Between a drone's round arm and the flat motor plate above it sits this upper half of a clamp, which passes on 520 N of lift from a rotor whose axis is the datum. The 50 mm carbon tube is backed by a plug and ends at x = -94 mm, where the plug's 54 mm collar acts as a stop; the plate's underside is 30 mm above the tube's axis. Four M5 screws rise from the lower clamp half into the plate at x = -129 and -101 mm, y = ±31 mm, and a 6 x 10 mm pin at x = -118 mm must enter tube and plug from above to set the rotor upright. The yearly need is 480, for outdoor use with spray about.

Lift acts 115 mm from the middle of this clamp, so it must resist about 520 x 0.1155 = 60 N m. Over the 28 mm between screw rows that is 2.1 kN, or about 1.1 kN for each screw of a pair, besides the lift itself. M5 screws can be tightened well beyond that.

A plain 6061 block does the job: 43 mm long, 72 mm wide and flat on top, with a half-round seat milled along the tube's axis. It ends at the collar, which sets its place along the arm. Its lower faces stop 0.5 mm above the tube's middle, so the screws squeeze the tube before the clamp halves can meet.

Friction alone could let the pod roll after a knock. The pin is therefore pressed into a reamed hole in the 5 mm crown, 0.03 mm under size, and its lower half locks into tube and plug. The block is tumbled and anodised.

CAD program (FreeCAD, mm):

```python
"""Pod saddle."""

import FreeCAD as App
import Part
from FreeCAD import Vector

X = Vector(1, 0, 0)
Z = Vector(0, 0, 1)


def grid(xs, ys):
    return [(x, y) for x in xs for y in ys]


def both(size):
    return (size, -size)


TUBE_D = 50
CLAMP_FROM = -137
CLAMP_TO = -94
CLAMP_HALF = 36
CLAMP_GAP = 0.5
CLAMP_SCREWS = grid((-129, -101), both(31))
POD_PIN_X = -118
POD_PIN_D = 6
POD_PIN_PRESS = 0.03
PLATE_Z = 30


def through(points, d, z, depth):
    """Holes that go down from height z, or up if depth is negative."""
    return [Part.makeCylinder(d / 2, abs(depth), Vector(x, y, z), -Z if depth > 0 else Z) for x, y in points]


SADDLE_BORES = through(CLAMP_SCREWS, 5.5, PLATE_Z, PLATE_Z - CLAMP_GAP)
SADDLE_PIN = through([(POD_PIN_X, 0)], POD_PIN_D - POD_PIN_PRESS, PLATE_Z, 6)

block = Part.makeBox(
    CLAMP_TO - CLAMP_FROM, 2 * CLAMP_HALF, PLATE_Z - CLAMP_GAP,
    Vector(CLAMP_FROM, -CLAMP_HALF, CLAMP_GAP),
)
# Drawn along -X, which keeps the seam at the bottom, outside the block
rod = Part.makeCylinder(TUBE_D / 2, CLAMP_TO - CLAMP_FROM, Vector(CLAMP_TO, 0, 0), -X)

result = block.cut(rod)
for bore in SADDLE_BORES + SADDLE_PIN:
    result = result.cut(bore)
result = result.removeSplitter()

Part.show(result)
```
